Fitters look and reach into a soldering machine through windowed side doors, and the rear one on each side turns on hidden pivots, 80 doors a year. The opening is 875 mm high. The pivots are 8 mm bushes at top and bottom, 22 mm from the rear post's face and 10 mm behind the cabinet's outer face, and 1.6 mm washers need 3.2 mm above and below the door. The next door's edge stands 387 mm from the post. Magnetic catches, 11 mm high, sit on the rails above and below, 355 mm from the post, and pull on steel 20 mm behind the outer face. A window pack of 322 × 840 mm lies inside, starting 28 mm from the post and notched round the pull to 338 mm from it, and a flush pull for an upright cut-out of 86 × 30 mm, held by two M4 screws 94 mm apart, one above the cut-out and one below, sits 355 mm from the post at mid-height. The door must open at least 120° and weighs about 4 kg when fitted out.

Most of the door is window, so the folded edges must make it stiff. It is a pan of 1.5 mm steel, 381 × 868.6 mm and 20 mm deep, laser-cut and bent.

The top and bottom flanges turn in again by 12 mm. These lips stiffen the short sides and give the magnets their steel face at 20 mm. After the washer gap, a catch covers 11 − 3.2 = 7.8 mm of lip.

The door starts 4 mm from the post, which puts the pivot holes 18 mm from its edge. As it opens, the rounded outer corner swings 19.6 mm from the pivot, and the post is 22 mm away, so it passes with 2.4 mm to spare. The holes are 8.2 mm for the 8 mm bushes.

The window opening is 292 × 830 mm. It leaves the pack at least 5 mm to lie on, or 4 mm at the notch, and 6 mm of sheet beside the pull's cut-out.

The model, in build123d:

```python
"""Pivoted door. x runs from its hinged edge, which stands 4 mm from the post; y = 0 is mid-height; z = 0 is the outer face, and z points inward."""

from functools import cache
from build123d import *

def both(size, middle=0):
    return (middle - size, middle + size)


def grid(firsts, seconds):
    return [(a, b) for a in firsts for b in seconds]


CLEAR = {3: 3.4, 4: 4.5, 5: 5.5, 6: 6.6, 8: 9}
DEPTH = 900
HEIGHT = 1680
TUBE_W = 40
TUBE_H = 50
FRAME_Z, SILL_Z, BROW_Z = 125, 755, 1205  # underside of the frame; bottom and top of the front opening
LOW_BAY, HIGH_BAY, PANEL_BAY = (FRAME_Z + TUBE_H, SILL_Z - TUBE_H), (SILL_Z, HEIGHT - TUBE_H), (BROW_Z + TUBE_H, HEIGHT - TUBE_H)
LOW_H, HIGH_H, PANEL_H = (b - a for a, b in (LOW_BAY, HIGH_BAY, PANEL_BAY))
SHEET = 1.5
HANDLE = (108, 40)
PIVOT_WASHER_T, DOOR_SEAM, PIVOT_SEAM, DOOR_T, DOOR_LIP = 1.6, 2, 4, 20, 12
DOOR_GAP = 2 * PIVOT_WASHER_T
JAMB_Y = TUBE_W + TUBE_H
DOOR_W, DOOR_H = (DEPTH - TUBE_W - JAMB_Y - 2 * DOOR_SEAM - PIVOT_SEAM) / 2, HIGH_H - 2 * DOOR_GAP
DOOR_OPENING, DOOR_OPENING_H = (38, 330), 830
HANDLE_IN = 30
PIVOT_IN = 18
PIVOT_DEEP = 10
PIVOT_D = 8
CUT = Mode.SUBTRACT
WAYS = {"+x": (1, 0, 0), "-x": (-1, 0, 0), "+y": (0, 1, 0), "-y": (0, -1, 0), "+z": (0, 0, 1), "-z": (0, 0, -1)}


def at(origin, x="+x", z="+z"):
    """A place whose own x and z point the ways given."""
    return Location(Plane(origin, x_dir=WAYS[x], z_dir=WAYS[z]))


def spots(way, level, points):
    """Places on the face at that level which looks that way; points hold the other two coordinates, in the order x, y, z."""
    k = "xyz".index(way[1])
    return [at((*p[:k], level, *p[k:]), "+y" if k == 0 else "+x", way) for p in points]


def slab(x, y, z, mode=Mode.ADD):
    """A box between two values on each axis."""
    with Locations((sum(x) / 2, sum(y) / 2, sum(z) / 2)):
        Box(abs(x[1] - x[0]), abs(y[1] - y[0]), abs(z[1] - z[0]), mode=mode)


@cache
def turned(*profile):
    """The solid that an outline of (radius, z) sweeps about z."""
    with BuildPart() as solid:
        with BuildSketch(Plane.XZ):
            Polygon(*profile, align=None)
        revolve(axis=Axis.Z)
    return solid.part


def ring(inside, outside, z0, z1):
    return turned((inside / 2, z0), (outside / 2, z0), (outside / 2, z1), (inside / 2, z1))


def pattern(solid, places, mode=Mode.ADD):
    with Locations(*places):
        add(solid, mode=mode)


def holes(places, d, depth):
    pattern(ring(0, d, -depth, 0), places, CUT)


def flange(start, end, legs, t):
    """Bends and legs, as (degrees up, straight length), on the edge of a sheet that lies on z = 0 to the edge's left; the inner radius is t."""
    along = Vector(end) - Vector(start)
    out = along.normalized().cross(Vector(0, 0, 1))
    under, heading, edges = Vector(0, 0), Vector(1, 0), []
    up = lambda: heading.rotate(Axis.Z, 90)
    edges.append(Edge.make_line(under, under + up() * t))
    for angle, length in legs:
        centre = under + up() * (2 * t if angle > 0 else -t)
        swung = lambda point, part: centre + (point - centre).rotate(Axis.Z, angle * part)
        edges += [Edge.make_three_point_arc(p, swung(p, 0.5), swung(p, 1)) for p in (under, under + up() * t)]
        under, heading = swung(under, 1), heading.rotate(Axis.Z, angle)
        edges += [Edge.make_line(p, p + heading * length) for p in (under, under + up() * t)]
        under += heading * length
    edges.append(Edge.make_line(under, under + up() * t))
    add(Solid.extrude(Plane(start, x_dir=out, z_dir=-along) * Face(Wire(edges)), along))


def pan(x, y, depth, t, sides="NSEW", lip=0):
    """A sheet on z = 0, x by y outside, with flanges folded up on the sides named; those at N and S may turn in again as a lip."""
    inset = lambda side: 2 * t * (side in sides)
    x0, x1, y0, y1 = x[0] + inset("W"), x[1] - inset("E"), y[0] + inset("S"), y[1] - inset("N")
    slab((x0, x1), (y0, y1), (0, t))
    for side, (start, end) in {"S": ((x0, y0), (x1, y0)), "E": ((x1, y0), (x1, y1)), "N": ((x1, y1), (x0, y1)), "W": ((x0, y1), (x0, y0))}.items():
        if side in sides:
            flange(start, end, [(90, depth - 4 * t), (90, lip - 2 * t)] if lip and side in "NS" else [(90, depth - 2 * t)], t)


def grip_cup(size):
    return (size[0] - 22, size[1] - 10)


def grip_screws(size):
    return both(size[0] / 2 - 7)


def door(width, height):
    pan((0, width), both(height / 2), DOOR_T, SHEET, lip=DOOR_LIP)
    cup = grip_cup(HANDLE)
    slab(both(cup[1] / 2, width - HANDLE_IN), both(cup[0] / 2), (0, SHEET), CUT)
    holes(spots("-z", 0, grid((width - HANDLE_IN,), grip_screws(HANDLE))), CLEAR[4], SHEET)


with BuildPart() as leaf:
    door(DOOR_W, DOOR_H)
    slab(DOOR_OPENING, both(DOOR_OPENING_H / 2), (0, SHEET), CUT)
    for way, level in (("+y", DOOR_H / 2), ("-y", -DOOR_H / 2)):
        holes(spots(way, level, [(PIVOT_IN, PIVOT_DEEP)]), PIVOT_D + 0.2, SHEET)

result = leaf.part
```
